A depth camera in the front of a small robot must look 20 degrees down, to see the floor close ahead. This part joins it to an upright steel wall.
- Datum: front face of the wall, on its centre line, level with the fixing holes.
- The wall has two 3.4 mm holes at x ±22.5 for M3 screws, put in from behind.
- Camera: 90 mm wide, 24 high, 25 deep, 75 g. Two M3 threads in its back, 45 mm apart and 8 mm above its middle.
- The middle of its back belongs 27 mm above the datum and 6.6 mm ahead of the wall.
- Its cable leaves the middle of the back, through a 36 mm square hole in the wall at the same height.
- The angle must hold over thresholds and knocks.
- 1,000 a year.

The angle is the whole job, so one press-brake setting makes it. The plate is laser cut from 2 mm mild steel, and two tabs are bent 20 degrees forward out of its plane.

The flat foot is 62 mm wide and lies against the wall. Its two M3 holes are threaded in the sheet, because the screws come from behind and nobody can hold a nut in front.

Each tab is 17 mm wide and carries one 3.4 mm hole for a camera screw, 5 mm from its end. The camera is screwed to the tabs on the bench, while their backs are still open, and the pair then goes on the wall.

Between the tabs 28 mm stays free, so the cable runs straight back into the hole in the wall. For a 75 g camera, 2 mm steel is stiff enough without ribs.

The model, in FreeCAD:

```python
"""Tilt plate. Lies on the front of the wall; its two tabs lean the depth camera toward the floor.
The front is toward -y and z is up; the brief's datum lies at (0, -218, 230)."""

import math
import FreeCAD as App
import Part
from FreeCAD import Vector

SIDES = (-1, 1)
CLEAR = {3: 3.4, 4: 4.5, 5: 5.5, 6: 6.6, 8: 9}  # clearance holes, ISO 273 medium
BEND_R = {0.5: 1.5, 2: 2, 2.5: 2.5, 3: 4, 4: 4, 6: 8, 8: 10, 10: 12}
BRACKET_T = 2
SENSOR_WALL_Y = -218
CAMERA_SCREWS = 45
CAMERA_SCREW_Z = 8
CAMERA_TAB_W = 17
CAMERA_BEND_Z = 244
CAMERA_AT = 13
CAMERA_DIP = 20
TILT_SCREWS = [(s * CAMERA_SCREWS / 2, 230) for s in SIDES]

half = (CAMERA_SCREWS + CAMERA_TAB_W) / 2
bottom = TILT_SCREWS[0][1] - 8
length = CAMERA_AT + CAMERA_SCREW_Z + 5
inner = BEND_R[BRACKET_T]
outer = inner + BRACKET_T


def bent(x, radius, angle, run=0):
    """A point at a radius and angle of the bend, moved on along the tab by run."""
    a = math.radians(angle)
    return Vector(x,
                  SENSOR_WALL_Y - outer + radius * math.cos(a) - run * math.sin(a),
                  CAMERA_BEND_Z + radius * math.sin(a) + run * math.cos(a))


# Side profile of the bent sheet, extruded over the full width
rear_foot = Vector(-half, SENSOR_WALL_Y, bottom)
front_foot = Vector(-half, SENSOR_WALL_Y - BRACKET_T, bottom)
rear = [bent(-half, outer, a) for a in (0, CAMERA_DIP / 2, CAMERA_DIP)]
front = [bent(-half, inner, a) for a in (CAMERA_DIP, CAMERA_DIP / 2, 0)]
rear_end = bent(-half, outer, CAMERA_DIP, length)
front_end = bent(-half, inner, CAMERA_DIP, length)
profile = Part.Wire([
    Part.LineSegment(rear_foot, rear[0]).toShape(),
    Part.Arc(*rear).toShape(),
    Part.LineSegment(rear[2], rear_end).toShape(),
    Part.LineSegment(rear_end, front_end).toShape(),
    Part.LineSegment(front_end, front[0]).toShape(),
    Part.Arc(*front).toShape(),
    Part.LineSegment(front[2], front_foot).toShape(),
    Part.LineSegment(front_foot, rear_foot).toShape(),
])
plate = Part.Face(profile).extrude(Vector(2 * half, 0, 0))

# Gap between the two tabs
gap = half - CAMERA_TAB_W
plate = plate.cut(Part.makeBox(2 * gap, 20, 40, Vector(-gap, SENSOR_WALL_Y - 17, CAMERA_BEND_Z - 4)))

# Rounded corners of the plate and of the tabs
across = [e for e in plate.Edges if abs(e.Length - BRACKET_T) < 1e-4]
plate = plate.makeFillet(3, [e for e in across if abs(e.CenterOfMass.z - bottom) < 1e-4])
tab_end_z = (rear_end.z + front_end.z) / 2
across = [e for e in plate.Edges if abs(e.Length - BRACKET_T) < 1e-4]
plate = plate.makeFillet(2, [e for e in across if abs(e.CenterOfMass.z - tab_end_z) < 1e-4])

# Tilt screws in the plate, camera screws square through the tabs
dip = math.radians(CAMERA_DIP)
through_tab = Vector(0, -math.cos(dip), -math.sin(dip))
holes = [Part.makeCylinder(3 / 2, BRACKET_T + 2, Vector(x, SENSOR_WALL_Y + 1, z), Vector(0, -1, 0))
         for x, z in TILT_SCREWS]
for s in SIDES:
    seat = bent(s * CAMERA_SCREWS / 2, outer + 1, CAMERA_DIP, CAMERA_AT + CAMERA_SCREW_Z)
    holes.append(Part.makeCylinder(CLEAR[3] / 2, BRACKET_T + 2, seat, through_tab))
plate = plate.cut(holes).removeSplitter()

result = plate
Part.show(result)
```
